- Housing for a lathe's spindle and its reduction gears, bolted to the bed. 120 a year.
- Datum: spindle axis; x from the left end, y rearward, z up.
- Bed: flat ways at z -315; a 90° vee, 16 high, at y 105; M20 threads at (x, y) = (209, -105), (500, -105), (70, 140), (455, 140).
- Spindle bearings: taper roller Ø180 at x 0 to 38, ball Ø180 at 162 to 190, taper roller Ø210 at 595 to 640. The spindle enters from the right.
- Parallel shafts at (y, z) = (177, 31), (177, -104), (-84, -112), (6, -110). The first spans 400 mm between end bearings and carries gears on both halves.
- Loads: 12 kN cut, 1.8 kN m at the spindle, 8 kN belt pull on the second shaft.
- Gears run above 30 l of oil, which a pump on a ledge in the left room lifts to gears and bearings. They are fitted from above.

Everything here depends on bores that stay in line under load, so this is one stress-relieved iron casting, line-bored in one setting. At 120 a year a pattern pays.

It is a box, open at the top, with 20 mm side walls. A 28 mm cross wall at x 162 to 190 holds the ball bearing and splits the box into two rooms. At the right a boss thickens the end wall to 55 mm, which holds 42 of the front bearing's 45 mm; the last 3 are bored wider to centre a cap. The taper bearings seat against a Ø168 lip at the left and a Ø196 shoulder at the right.

A further wall, 26 mm thick at x 361, carries a bearing for the 400 mm shaft and divides its span into 173 and 227 mm.

The underside is grooved for the bed's vee. The screws clamp through 45 mm of iron, from spot faces in the floor that a key reaches from above. A passage low in the cross wall lets the oil find one level.

CAD program (build123d, mm):

```python
"""Headstock."""

from math import acos, asin, atan2, copysign, cos, degrees, dist, radians, sin, tan
from typing import NamedTuple
from build123d import *

AXIS_Z, CENTRE_HEIGHT = 1200, 315
HEAD_LENGTH, HEAD_HALF, HEAD_TOP, HEAD_SLOPE = 640, 330, 1382, 6
TAIL_VEE = (105, 20, 16)
PITCH = {4: 0.7, 5: 0.8, 6: 1, 8: 1.25, 10: 1.5, 12: 1.75, 16: 2, 20: 2.5, 24: 3}
CORE = {4: 3.3, 5: 4.2, 6: 5, 8: 6.8, 10: 8.5, 12: 10.2, 16: 14, 20: 17.5, 24: 21}
CLEAR = {4: 4.5, 5: 5.5, 6: 6.6, 8: 9, 10: 11, 12: 13.5, 16: 17.5, 20: 22}
TIGHT = 0.03
SEAT = 0.015
E_CLIP = (12, 23, 1.3)  # DIN 6799: groove, outside, thickness
FILLET = 6
GASKET = 0.5
STUD_CIRCLE = 235
G_HALF = 20.96
G_THREE_QUARTER = 26.44


def front(z):
    """The y of the head end's sloping front at the height z above the floor, which lies AXIS_Z below the spindle axis."""
    return -HEAD_HALF - (HEAD_TOP - z) * tan(radians(HEAD_SLOPE))


def on_front(x, z, out=0):
    return Pos(x, front(z), z) * Rot(90 - HEAD_SLOPE, 0, 0) * Pos(0, 0, out)


ADD = Mode.ADD
CUT = Mode.SUBTRACT
CENTRE = [(0, 0)]
WAYS = {"X": (1, 0, 0), "Y": (0, 1, 0), "Z": (0, 0, 1)}


def plane_at(axis, at):
    return {"X": Plane.YZ.offset(at), "Y": Plane.XZ.offset(-at), "Z": Plane.XY.offset(at)}[axis]


def polar(radius, angle, centre=(0, 0)):
    return centre[0] + radius * cos(radians(angle)), centre[1] + radius * sin(radians(angle))


def heading(a, b):
    return degrees(atan2(b[1] - a[1], b[0] - a[0]))


def meet(a, from_a, b, from_b, side):
    """The place of a shaft that has these centre distances from two others."""
    span = dist(a, b)
    return polar(from_a, heading(a, b) + side * degrees(acos((from_a**2 + span**2 - from_b**2) / (2 * from_a * span))), a)


def circle_of(d, count, start=0, centre=(0, 0)):
    return [polar(d / 2, start + 360 * k / count, centre) for k in range(count)]


def grid(us, vs):
    return [(u, v) for u in us for v in vs]


def outline(points):
    if sum(a[0] * b[1] - a[1] * b[0] for a, b in zip(points, [*points[1:], points[0]])) < 0:
        points = points[::-1]
    with BuildSketch(mode=Mode.PRIVATE) as sketch:
        Polygon(*[p[:2] for p in points], align=None)
        for radius in sorted({p[2] for p in points if len(p) > 2 and p[2]}):
            fillet([v for v in sketch.vertices() if any(p[2:] == (radius,) and dist(p[:2], (v.X, v.Y)) < 1e-4 for p in points)], radius)
    return sketch.sketch


def pad(sketch, axis, a, b, mode=ADD):
    extrude(plane_at(axis, min(a, b)) * sketch, abs(b - a), dir=WAYS[axis], mode=mode)


def prism(axis, a, b, points, mode=ADD):
    pad(outline(points), axis, a, b, mode)


def block(x0, x1, y0, y1, z0, z1, mode=ADD, r=0, axis="Z"):
    """A block whose edges along the axis have the radius r."""
    (a, b), (u0, u1), (v0, v1) = {"X": ((x0, x1), (y0, y1), (z0, z1)), "Y": ((y0, y1), (x0, x1), (z0, z1)), "Z": ((z0, z1), (x0, x1), (y0, y1))}[axis]
    prism(axis, a, b, oblong(u0, u1, v0, v1, r), mode)


def oblong(u0, u1, v0, v1, r):
    return [(u0, v0, r), (u1, v0, r), (u1, v1, r), (u0, v1, r)]


def cored(axis, a, b, points):
    """A cast room, with fillets round both end walls."""
    room = extrude(plane_at(axis, min(a, b)) * outline(points), abs(b - a), dir=WAYS[axis], mode=Mode.PRIVATE).solid()
    add(room.fillet(FILLET, room.faces().filter_by(plane_at(axis, 0)).edges()), mode=CUT)


def bosses(axis, a, b, d, places=CENTRE, mode=ADD):
    pad(discs(d, places), axis, a, b, mode)


def holes(axis, a, b, d, places=CENTRE):
    bosses(axis, a, b, d, places, CUT)


def tapped(axis, face, to, size, places=CENTRE):
    """Blind threads from a face; the core hole runs three pitches further."""
    deep, way = abs(to - face), Vector(WAYS[axis]) * (to - face)
    with BuildPart(mode=Mode.PRIVATE) as hole:
        stepped(0, (size, deep), (CORE[size], deep + 3 * PITCH[size]), edge=0)
    add([Plane(plane_at(axis, face).from_local_coords(place), z_dir=way) * hole.part for place in places], mode=CUT)


def discs(d, places=CENTRE):
    with BuildSketch(mode=Mode.PRIVATE) as sketch:
        with Locations(*places):
            Circle(d / 2)
    return sketch.sketch


def turned(profile, mode=ADD, at=Location()):
    """A profile of (radius, z), revolved about Z."""
    revolve(at * (Plane.XZ * outline(profile)), Axis.Z.located(at), mode=mode)


def stepped(start, *steps, bore=0, edge=0.5, mode=ADD, at=Location()):
    """A round piece along Z; each step is (diameter, z of its end), and both ends are chamfered."""
    points, z = [], start
    for d, end in steps:
        points += [(d / 2, z), (d / 2, end)]
        z = end
    if edge:
        first, last = points[0][0], points[-1][0]
        points = [(first - edge, start), (first, start + edge), *points[1:-1], (last, z - edge), (last - edge, z)]
    turned([(bore / 2, start), *points, (bore / 2, z)], mode, at)


def radial(angle, z=0, aside=0):
    """A place whose Z points outward from the Z axis."""
    return Rot(0, 0, angle) * Pos(0, aside, z) * Rot(0, 90, 0)


def vee(way, clear=0):
    """A 90 degree way, or with clear the groove that rides on it."""
    y, half, high = way
    return [(y - half, 0), (y + half, 0), (y + half - high - clear, high + clear), (y - half + high + clear, high + clear)]


def along_x(x, place=(0, 0), spin=0):
    """Puts a piece's Z along +x; spin turns its X from +y toward +z."""
    return Pos(x, *place) * Plane.YZ.location * Rot(0, 0, spin)


HEAD = Pos(0, 0, AXIS_Z)
HOUSING_SPIGOT = 85
HOUSING_HOLES = circle_of(112, 4, 45)
BIG_CAP_HOLES = circle_of(87, 4, 45)
BACK_ANGLE, CHUCK_ANGLE = 10, 17
BACK_AXIS = polar(180, BACK_ANGLE)
PULLEY_AXIS = polar(135, 270, BACK_AXIS)
TAKE_OFF_AXIS = (-84, -112)
REVERSE_AXIS = meet((0, 0), 110, TAKE_OFF_AXIS, 90, 1)
HEAD_SPAN, HEAD_ROOMS, HEAD_WALL, LID_Z, HEAD_FLOOR = (188, 615), [(24, 162), (190, 616)], 20, 164, -270
WEB_X = 361
WEB_THICK = 26
WEB_SCREW_ANGLE = 125  # a set screw keeps the outer ring from creeping
HORN_LENGTH = 180
HEAD_BOLTS = [(209, -105), (500, -105), (70, 140), (455, 140)]  # a long key reaches each past the gears, and their heads are bedded in sealant
HEAD_SPOT_FACE = 37
LID_SCREWS = grid((25, 220, 420, 615), (-320, 320))
REAR_CAP_HOLES = circle_of(204, 4, 15)
FRONT_CAP_HOLES = circle_of(STUD_CIRCLE, 6, 15 + CHUCK_ANGLE)
FRONT_REGISTER, REAR_REGISTER, REGISTER_DEPTH = 220, 190, 3  # bored in line with the bearings' seats, these centre the labyrinth caps
HEAD_GLASSES = [(264, 27, -350), (575, -185, -372)]
HEAD_DRAIN = (320, -268)
LIFTING_EYES = grid((12, HEAD_LENGTH - 12), (0,))
FRONT_PANEL = (56, 632, -232, 161)
LEVER_BOSS = 50
RANGE_BOSS = 94
GLASS_BOSS = 42
PANEL_SCREWS = grid((64, 215, 420, 624), (FRONT_PANEL[2] + 8, FRONT_PANEL[3] - 8))
HEAD_PUMP_X = 110
HEAD_PUMP_HALF = 18
HEAD_PUMP_SCREWS = grid((-17, 17), (70,))
HEAD_PUMP_AT, PUMP_LEDGE = (HEAD_PUMP_X, PULLEY_AXIS[0]), PULLEY_AXIS[1] - HEAD_PUMP_HALF
MANIFOLD_AT = (180, BACK_AXIS[0])
MANIFOLD_Z = 105
MANIFOLD_SCREWS = grid((-11,), (-55, 53))
PIPE_D = 6
FRONT_OIL_WAY = (591.5, 0, 116)
REAR_OIL_WAY = (38, 0, 103)
SIGHT_OIL_WAY = (HEAD_GLASSES[0][0], -306, 44)
PULLEY_OIL_WAY, TUNNEL_WEIR = (34, PULLEY_AXIS[0], PULLEY_AXIS[1] + 44), (54, 39)  # the weir (bore, x) keeps the pulley bearing's lowest rollers half in oil
FRONT_RETURN = polar(116, 255)
REAR_RETURN = polar(98, 255)
GUARD_POSTS = [(-290, 1330), (290, 1330), (-360, 480), (300, 130)]
CABINET_AT = (265, HEAD_HALF, 935)
CABINET_SCREWS = grid((-200, 255), (85, 395))
STATION = on_front(5, 1170)
STATION_SCREWS = grid((36,), (-105, 175))


class Shifter(NamedTuple):
    """A lever, its crank, and the fork that slides a gear cluster; x sizes hold in the middle of the travel."""

    lever: tuple  # x, z
    face: float  # y of the boss under the hub
    handle: float  # angle of the handle
    crank: float  # radius; negative if it hangs down
    throw: float
    chosen: int  # -1, 0 or 1
    rail: tuple
    shaft: tuple
    jaw_x: float
    groove: tuple  # width, neck and jaw diameter
    sleeve: tuple
    knee: tuple = ()
    bar: int = 16  # the rail's diameter
    horn: int = 0  # length of the horn that baulks the next fork
    arm: int = 24  # width of the fork's arm

    @property
    def swing(self):
        return degrees(asin(self.throw / self.crank))

    @property
    def crank_angle(self):
        return copysign(90, self.crank) - self.chosen * self.swing

    @property
    def crank_y(self):
        return self.rail[0] - 25

    @property
    def pin(self):
        return polar(abs(self.crank), self.crank_angle, self.lever)

    @property
    def x(self):
        return self.jaw_x + self.chosen * self.throw

    @property
    def clips(self):
        return self.jaw_x - self.throw + self.sleeve[0] - E_CLIP[2], self.jaw_x + self.throw + self.sleeve[1]

    @property
    def pins(self):
        return self.jaw_x - self.throw + self.sleeve[0] - 3, self.jaw_x + self.throw + self.sleeve[1] + 3


FIRST = Shifter((450, -72), -364, 89, 52, 30, -1, (-150, 130), BACK_AXIS, 275, (24, 58, 90), (-50, 50), ((20, 122),), horn=HORN_LENGTH)
SECOND = Shifter((450, 91), -345, 146, -80, 45, 1, FIRST.rail, BACK_AXIS, 480, (30, 56, 80), (-70, 50), FIRST.knee)
REVERSE = Shifter((212, 21), -352, 146, -35, 20, -1, (-190, -125), TAKE_OFF_AXIS, 93, (14, 36, 56), (-25, 45), ((-130, -150),))
HEAD_SHIFTERS = (FIRST, SECOND, REVERSE)


def around(centre, places):
    return [(centre[0] + u, centre[1] + v) for u, v in places]


def housing_seat(axis):
    holes("X", 0, 5, HOUSING_SPIGOT, [axis])
    tapped("X", 0, 17, 8, around(axis, HOUSING_HOLES))


def head_face(z):
    return front(AXIS_Z + z)


def headstock_casting():
    base, band, belly, sump, wall, top = -CENTRE_HEIGHT, -235, -215, -286, HEAD_WALL, LID_Z - GASKET
    prism("X", 0, HEAD_LENGTH, [(head_face(top), top), (head_face(band), band, 5), (head_face(band) + 7, base + 7), (-178, base + 7), (-178, base), (205, base), (205, belly, 20), (HEAD_HALF, belly, 20), (HEAD_HALF, top)])
    for x0, x1 in HEAD_ROOMS:
        cored("X", x0, x1, [(head_face(200) + wall, 200), (head_face(band) + wall, sump, 15), (187, sump, 8), (187, belly + 18, 20), (HEAD_HALF - wall, belly + 18, 15), (HEAD_HALF - wall, 200)])
    block(162, 190, -300, -176, -90, LID_Z + 30, CUT, r=20, axis="X")
    block(162, 190, 55, 260, MANIFOLD_Z, LID_Z + 30, CUT, r=20, axis="X")
    block(162, 190, -50, 70, sump + FILLET + 2, -225, CUT, r=20, axis="X")  # oil way
    bosses("X", 585, 616, 256)
    bosses("X", 585, 616, 112, [BACK_AXIS])
    bosses("X", 600, 616, 40, [FIRST.rail])
    edge, crown = BACK_AXIS[0] - 62, BACK_AXIS[1] + 62
    prism("X", WEB_X - WEB_THICK / 2, WEB_X + WEB_THICK / 2, [(edge, sump - 10), (196, sump - 10), (196, belly + 9), (HEAD_HALF - wall / 2, belly + 9), (HEAD_HALF - wall / 2, crown), (edge, crown, 55)])
    bosses("X", 24, 44, 112, [PULLEY_AXIS])
    bosses("X", 24, 44, 230)
    bosses("X", 24, 44, 48, [REVERSE_AXIS, TAKE_OFF_AXIS])
    bosses("Z", sump, HEAD_FLOOR + 3, 46, HEAD_BOLTS)
    block(HEAD_PUMP_X - 35, 170, PULLEY_AXIS[0] + 45, HEAD_HALF - 10, PUMP_LEDGE - 18, PUMP_LEDGE, r=6)
    for s in HEAD_SHIFTERS:
        bosses("Y", s.face, s.crank_y - 27, LEVER_BOSS, [s.lever])
    bosses("Y", FIRST.face, FIRST.face + 20, RANGE_BOSS, [FIRST.lever])
    for (x, z, y), deep in zip(HEAD_GLASSES, (58, 15)):
        bosses("Y", y, y + deep, GLASS_BOSS, [(x, z)])
    bosses("Z", HEAD_GLASSES[0][1], SIGHT_OIL_WAY[2] + 12, 20, [SIGHT_OIL_WAY[:2]])


with BuildPart() as p:
    base, top = -CENTRE_HEIGHT, LID_Z - GASKET
    headstock_casting()
    for x, z, y in HEAD_GLASSES:
        holes("Y", y, y + 60, G_THREE_QUARTER, [(x, z)])
    holes("Y", -380, -180, 20, [s.lever for s in HEAD_SHIFTERS])
    prism("X", 0, HEAD_LENGTH, around((0, base), vee(TAIL_VEE, 2)), CUT)
    stepped(0, (REAR_REGISTER, REGISTER_DEPTH), (180 - SEAT, 38), (168, 44), (180 - SEAT, 190), (196, 595), (210 - SEAT, HEAD_LENGTH - REGISTER_DEPTH), (FRONT_REGISTER, HEAD_LENGTH),
            edge=0, mode=CUT, at=along_x(0))  # seats for 32024, 6024 and 32028
    for x0, x1, seat in ((HEAD_SPAN[0] - 17, 200, 72), (WEB_X - 20, WEB_X + 20, 72 - TIGHT), (580, HEAD_LENGTH, 72)):  # seats for 6207, RNA 4910 and 22207
        holes("X", x0, x1, seat, [BACK_AXIS])
    holes("X", HEAD_SPAN[0] - 17, HEAD_LENGTH, 72, [PULLEY_AXIS])
    stepped(BACK_AXIS[1], (PIPE_D, BACK_AXIS[1] + 54), (16, BACK_AXIS[1] + 70), edge=0, mode=CUT, at=Pos(WEB_X, BACK_AXIS[0]))  # a cup leads one drip to the needles
    stepped(30, (8, 70), edge=0, mode=CUT, at=along_x(WEB_X, BACK_AXIS) * radial(WEB_SCREW_ANGLE))
    holes("X", 162, 190, 62, [BACK_AXIS, PULLEY_AXIS])
    stepped(0, (72, TUNNEL_WEIR[1]), (TUNNEL_WEIR[0], 44), edge=0, mode=CUT, at=along_x(0, PULLEY_AXIS))
    housing_seat(PULLEY_AXIS)
    holes("X", 0, 190, 30, [TAKE_OFF_AXIS])
    holes("X", 0, 190, 20, [REVERSE_AXIS])
    holes("X", 0, 190, 16, [REVERSE.rail])
    holes("X", 0, 622, 16, [FIRST.rail])
    for x, y, z in (FRONT_OIL_WAY, REAR_OIL_WAY, SIGHT_OIL_WAY, PULLEY_OIL_WAY):
        holes("Z", z - 22, z + 14, PIPE_D + 0.2, [(x, y)])
    holes("X", 580, HEAD_LENGTH, 8, [FRONT_RETURN])
    holes("X", 0, 50, 8, [REAR_RETURN])
    tapped("X", HEAD_LENGTH, HEAD_LENGTH - 14, 6, around(BACK_AXIS, BIG_CAP_HOLES) + around(PULLEY_AXIS, BIG_CAP_HOLES))
    tapped("X", HEAD_LENGTH, HEAD_LENGTH - 17, 8, FRONT_CAP_HOLES)
    tapped("X", 0, 17, 8, REAR_CAP_HOLES)
    tapped("X", 0, 17, 10, around((0, -AXIS_Z), GUARD_POSTS[:2]))
    tapped("Z", top, top - 18, 8, LID_SCREWS)
    tapped("Z", top, top - 24, 12, LIFTING_EYES)
    tapped("Z", MANIFOLD_Z, MANIFOLD_Z - 14, 6, around(MANIFOLD_AT, MANIFOLD_SCREWS))
    holes("Z", PUMP_LEDGE - 18, PUMP_LEDGE, 6, around(HEAD_PUMP_AT, HEAD_PUMP_SCREWS))
    tapped("Y", HEAD_HALF, HEAD_HALF - 14, 10, around((CABINET_AT[0], CABINET_AT[2] - AXIS_Z), CABINET_SCREWS))
    holes("Z", base, HEAD_FLOOR + 5, CLEAR[20], HEAD_BOLTS)
    holes("Z", HEAD_FLOOR, HEAD_FLOOR + 5, HEAD_SPOT_FACE, HEAD_BOLTS)
    holes("Y", 170, 205, G_HALF, [HEAD_DRAIN])
    for place in STATION_SCREWS:
        stepped(-16, (CORE[6], -13), (6, 0), edge=0, mode=CUT, at=HEAD.inverse() * STATION * Pos(*place))
    for place in PANEL_SCREWS:
        stepped(-11, (CORE[4], -8.5), (4, 0), edge=0, mode=CUT, at=HEAD.inverse() * on_front(0, AXIS_Z) * Pos(*place))

result = p.part
```
